- Turns a switch's drive shaft and works the two buffers that brake it.
- Datum: shaft axis, angles anticlockwise from the right, switch earthed. The shaft turns to 45° (open) and 90° (closed).
- Shaft: a 13 mm square with corners turned to 18 mm, 4.7 mm long, with a shoulder behind it and an M12 nut in front.
- Drive link: runs behind the crank on a pin with a 7.03 mm seat, 27.8 mm from the axis at 49.7°.
- Buffer tappets: R6 noses on axes at 247.5° and 292.5°, resting at 48 mm radius. The first must be pushed out 7.5 mm at earthed and closed, the second at open. Between, they rest.
- Loads: 1,200 N from the link; up to 100 N m of braking (estimate, to be tested).
- Room: the tappets turn on 18 mm bosses in the crank's plane, 70.8 mm from the axis at 217° and 323°, so 62 mm of radius is free there. The buffers begin 80 mm from the axis.
- 1,000 operations, greased, indoors; 2,400 a year.

Crank and cam are one flat piece of 5 mm plate, so the braking force goes straight into the shaft and not through the linkage.

Two lobes stand 90° apart, at 157.5° and 247.5°. With the buffers 45° apart, one lobe or the other meets the right buffer in each of the three positions. The lobes rise to 55.5 mm, 7.5 mm above the 48 mm cam. That cam is only a sector, from 135.5° to 300.5°, which covers what the tappets touch in 90° of turning. A 36 mm hub and a 20 mm arm to the pin make up the rest.

The square hole has 0.12 mm of play, so the crank slides on by hand and nothing is hammered toward the tank. 100 N m presses the square's 4.7 mm long flats with up to 100,000 / (4/3 × 6.2² × 4.7) ≈ 415 MPa. Mild steel would give way, so the plate is 42CrMo4, laser-cut, broached and hardened. The 7 mm seat of the pin is ground.

The part in FreeCAD (millimetres):

```python
"""Ring crank."""

import math
import FreeCAD as App
import Part
from FreeCAD import Vector

SHAFT_X = 170
SHAFT_Z = 916
THROW = 45
SOCKET_OFF, MAIN_Z, EARTH_Z = 155, 891, 1019
DISC_T = 5
OUTPUT_R = 52
OUTPUT_ANGLE = 270 + THROW / 2
BEAM_BOW = 46
CRANK_SEAT = (18, 13)
CAM_R = 48
CAM_LIFT = 7.5
CAM_FLANK = 38
CAM_CREST = 3
BUFFERS = {"end": 270 - THROW / 2}  # axis of the buffer that is pushed in at earthed and closed

ORIGIN = Vector(0, 0, 0)
Z = Vector(0, 0, 1)


def polar(r, angle, about=ORIGIN):
    return about + Vector(r * math.cos(math.radians(angle)), r * math.sin(math.radians(angle)), 0)


def heading(a, b):
    return math.degrees(math.atan2(b.y - a.y, b.x - a.x))


def swung(p, angle, about=ORIGIN):
    return polar(p.distanceToPoint(about), heading(about, p) + angle, about)


def centre_of(a, b, c):
    """The centre of the circle through three points."""
    return Part.Circle(a, b, c).Center


class Linkage:
    """The pins of one mechanism, as (x, z). A beam on the main and earth discs adds their throws and turns the shaft by THROW for each."""

    def __init__(self, shaft_x, main, earth):
        self.shaft = Vector(shaft_x, SHAFT_Z, 0)
        tilt = heading(main, earth) - 90
        earth_throw = tilt + 180 - THROW
        lower = [polar(OUTPUT_R, OUTPUT_ANGLE + tilt - a, main) for a in (0, 0, THROW)]
        upper = [polar(OUTPUT_R, OUTPUT_ANGLE + earth_throw + a, earth) for a in (0, THROW, THROW)]
        apex_along = lower[0].distanceToPoint(upper[0]) / 2
        apexes = [polar(BEAM_BOW, heading(a, b) + 90, polar(apex_along, heading(a, b), a)) for a, b in zip(lower, upper)]
        self.crank = centre_of(*(swung(p, -k * THROW, self.shaft) for k, p in enumerate(apexes)))


RING = Linkage(SHAFT_X, Vector(SHAFT_X + SOCKET_OFF, MAIN_Z, 0), Vector(SHAFT_X + SOCKET_OFF, EARTH_Z, 0))


def pad(edges, amount):
    return Part.Face(Part.Wire(edges)).extrude(Z * amount)


def band(a, b, wide):
    """A strap with round ends through the points."""
    r, length = wide / 2, a.distanceToPoint(b)
    strap = pad([
        Part.makeLine(Vector(0, -r, 0), Vector(length, -r, 0)),
        Part.Arc(Vector(length, -r, 0), Vector(length + r, 0, 0), Vector(length, r, 0)).toShape(),
        Part.makeLine(Vector(length, r, 0), Vector(0, r, 0)),
        Part.Arc(Vector(0, r, 0), Vector(-r, 0, 0), Vector(0, -r, 0)).toShape(),
    ], DISC_T)
    strap.rotate(ORIGIN, Z, heading(a, b))
    strap.translate(a)
    return strap


def cam_lobe(angle):
    """Two flanks that meet in a round crest."""
    crest = Vector(CAM_R + CAM_LIFT - CAM_CREST, 0, 0)
    apex = crest + Vector(CAM_CREST / math.cos(math.radians(CAM_FLANK)), 0, 0)
    left, right = polar(20, 90 + CAM_FLANK, apex), polar(20, -90 - CAM_FLANK, apex)
    start, middle, end = (polar(CAM_CREST, a, crest) for a in (-CAM_FLANK, 0, CAM_FLANK))
    lobe = pad([
        Part.makeLine(right, start),
        Part.Arc(start, middle, end).toShape(),
        Part.makeLine(end, left),
        Part.makeLine(left, right),
    ], DISC_T)
    lobe.rotate(ORIGIN, Z, angle)
    return lobe


def crank_seat(play=0):
    """A square with turned corners."""
    d, across = (size + play for size in CRANK_SEAT)
    square = Part.makeBox(across, across, DISC_T, Vector(-across / 2, -across / 2, 0))
    return square.common(Part.makeCylinder(d / 2, DISC_T))


PIVOT_SEAT = 7


def shaft_crank(linkage):
    """Slides on the shaft's square by hand, and a nut draws it against the shoulder: nothing presses toward the tank.
    Over the last 17 degrees of every stroke one of its two lobes drives a buffer in, so the rotor is braked with under 100 N m before any disc meets its stop."""
    pin = linkage.crank - linkage.shaft
    lobes = (BUFFERS["end"] - 2 * THROW, BUFFERS["end"])
    fan_start, fan_end = lobes[0] - 22, lobes[1] + THROW + 8
    hub = Part.makeCylinder(36 / 2, DISC_T)
    fan = Part.makeCylinder(CAM_R, DISC_T, ORIGIN, Z, fan_end - fan_start)
    fan.rotate(ORIGIN, Z, fan_start)
    crank = hub.multiFuse([fan, *(cam_lobe(angle) for angle in lobes), band(ORIGIN, pin, 20)])
    crank = crank.cut(crank_seat(0.12))
    crank = crank.cut(Part.makeCylinder(PIVOT_SEAT / 2, DISC_T, pin))
    return crank.removeSplitter()


result = shaft_crank(RING)
Part.show(result)
```
